- An exoskeleton leg changes length by a bar, 35 x 20 mm with sharp edges, that slides in a milled channel. The channel's outboard side is closed only by a thin screwed lid.
- This part guides the bar at the channel's mouth and keeps its load off that lid.
- Datum: the bar's centre, outboard positive. In the channel's end face are two M3 threads at ±21.2, +4 mm and two 4 mm dowels at ±20, −13.5 mm.
- Worst load: 1.7 kN inboard or outboard, on the thigh, from 100 N sideways at the foot with the leg long. The foot is then 807 mm below the thigh bar's upper end, and this part 48 mm.
- The bar must slide by hand without rattling.
- The cover above ends 56 mm wide and 24 mm outboard, with 10 mm corners; do not stand out beyond it. Inboard, stay within 20 mm of the centre.
- In plain view, wiped with disinfectant.
- 400 a year.

A closed ring takes the load in either direction by itself, where an open guide would pry at the lid. I mill it from 8 mm of 6061.

The window is 35.1 x 20.1 mm, which leaves the bar 0.05 mm a side. A cutter cannot make square inner corners and the bar has sharp ones, so each corner gets a round relief of 2.7 mm radius.

The inboard web is the thinner, 7.95 mm, and 6.9 at the reliefs. As a beam held at both ends over 35 mm, 1.7 kN puts 7.4 N m on it, or at most 117 MPa, under half of the 240 at which 6061-T6 yields. The outboard web is 12.95 mm and sees at most 39.

The dowels carry the force, 850 N each, in holes of 4.02 mm; the screws in clearance holes only hold the ring on.

The outside is 55 x 41 mm with 10 mm outer corners, so it follows the cover's end just inside its edge.

The model, in CadQuery:

```python
"""Sleeve collar. A closed ring on two dowels: it guides the bar at the channel's mouth and takes the prying load off the lid. y points outboard; the bar's centre lies at y = 25."""

import cadquery as cq

CLEAR = {2.5: 2.9, 3: 3.4, 4: 4.5, 5: 5.5, 6: 6.6, 8: 9, 10: 11}  # ISO 273, medium


def grid(xs, ys):
    return [(x, y) for x in xs for y in ys]


def both(v):
    return -v, v


BAR_W = 35
BAR_T = 20
BAR_Z = 15
BAR_PLAY = 0.05
BAR_MID = BAR_Z + BAR_T / 2
COLLAR_SIZE = (55, 41)
COLLAR_T = 8
COLLAR_Z = 27.5
COLLAR_SCREWS = grid(both(21.2), [29])
COLLAR_DOWELS, COLLAR_DOWEL_HOLE, COLLAR_RELIEF = grid(both(20), [11.5]), 4.02, (2.7, 1.6)  # relief: radius, and its place inside each corner


r, inset = COLLAR_RELIEF
collar = (
    cq.Workplane("XY", origin=(0, COLLAR_Z, 0))
    .box(*COLLAR_SIZE, COLLAR_T, centered=(True, True, False))
    .edges("|Z and >Y")
    .fillet(10)
    .edges("|Z and <Y")
    .fillet(3)
    .faces(">Z")
    .workplane(origin=(0, BAR_MID, 0))
    .rect(BAR_W + 2 * BAR_PLAY, BAR_T + 2 * BAR_PLAY)
    .cutThruAll()
    .rarray(BAR_W - 2 * inset, BAR_T - 2 * inset, 2, 2)
    .circle(r)
    .cutThruAll()
    .faces(">Z")
    .workplane(origin=(0, 0, 0))
    .pushPoints(COLLAR_SCREWS)
    .hole(CLEAR[3])
    .pushPoints(COLLAR_DOWELS)
    .hole(COLLAR_DOWEL_HOLE)
)

result = collar
```
